This is the round side wall of the lower tank on a seed-spreading drone. The operator reads the load through it. Heights are from the tank floor's upper face.

- The floor is a 280 mm disc that is lowered for cleaning, so the wall isn't joined to it.
- A flat ring closes the tank at 235 mm; the wall is cemented to its underside.
- Four upright frames stand inside on the 45° lines, with outer edges at radius 137.95 mm. Each has an M3 thread at 52 mm.
- A hopper cone is bonded to the inside at about 100 mm. With seed in a hard landing it pulls down with 110 N.
- 4 litres, the permitted load, lies level at 122 mm. This must be readable from the rear, below the filler.
- Exposure: sun, stones, seed and some fertiliser.

20 tanks a year.

The wall has to be clear and survive stones, so it is 2 mm polycarbonate, in a UV-stabilised grade, because plain sheet yellows and turns brittle in the sun. For 20 a year I cut it flat, with its holes and fill line, roll it hot and weld the seam. No mould is needed.

It is 280 mm outside, level with the floor's edge, and 276 mm inside, which just clears the frames. The height is 234.7 mm, leaving 0.3 mm above the floor so that the floor can seat without pressing on the wall.

Four 3.4 mm holes take the screws into the frames. Shared by four, the cone's 110 N is 28 N a screw, or about 5 MPa on the edge of a hole.

The fill line is engraved 0.3 mm deep on the inside, 120 mm wide, at the rear. It can't be wiped off like a printed mark. Fertiliser can crack polycarbonate where the load touches it above the cone, so that band needs washing.

The part in CadQuery (millimetres):

```python
"""Lower wall. Its lower edge is z = 0, 0.3 mm above the tank floor's upper face.

The constants that end in _Z are heights from a plane 387 mm above that face."""

import math
import cadquery as cq

ARM_ANGLES = (45, 135, 225, 315)  # of the four frames; +y is the rear
CLEAR = {2.5: 2.9, 2.9: 3.2, 3: 3.4, 4: 4.5}  # clearance holes
TANK_WALL = 2
FLOOR_T = 4
LOWER_R = 140
STEP_Z, BOTTOM_Z = -150, -391
FLOOR_Z = BOTTOM_Z + FLOOR_T
LOWER_SCREW_Z = -335
FILL_LINE_Z, FILL_LINE_L, ENGRAVED = -265, 120, 0.3  # 4 litres, or 3 kg of seed: the most that the drives are rated for


def polar(radius, angle, side=0):
    """x and y of a point at that radius along a direction, and side to the left of it."""
    c, s = math.cos(math.radians(angle)), math.sin(math.radians(angle))
    return radius * c - side * s, radius * s + side * c


def bore(at, along, d, depth):
    return cq.Workplane(cq.Plane(origin=at, xDir=(0, 0, 1), normal=along)).circle(d / 2).extrude(depth)


RING_Z = STEP_Z - TANK_WALL
LOWER_WALL_Z = FLOOR_Z + 0.3


def tank_wall(radius, height, screw_z):
    wall = cq.Workplane("XY").circle(radius).circle(radius - TANK_WALL).extrude(height)
    for angle in ARM_ANGLES:
        wall = wall.cut(bore((0, 0, screw_z), (*polar(1, angle), 0), CLEAR[3], 2 * radius))
    return wall


shell = tank_wall(LOWER_R, RING_Z - LOWER_WALL_Z, LOWER_SCREW_Z - LOWER_WALL_Z)

# fill line, under the filler
line_plane = cq.Workplane("XY", origin=(0, 0, FILL_LINE_Z - LOWER_WALL_Z))
fill_line = (
    line_plane.circle(LOWER_R - TANK_WALL + ENGRAVED)
    .extrude(ENGRAVED / 2, both=True)
    .intersect(line_plane.box(FILL_LINE_L, LOWER_R, 2 * ENGRAVED, centered=(True, False, True)))
)

result = shell.cut(fill_line)
```
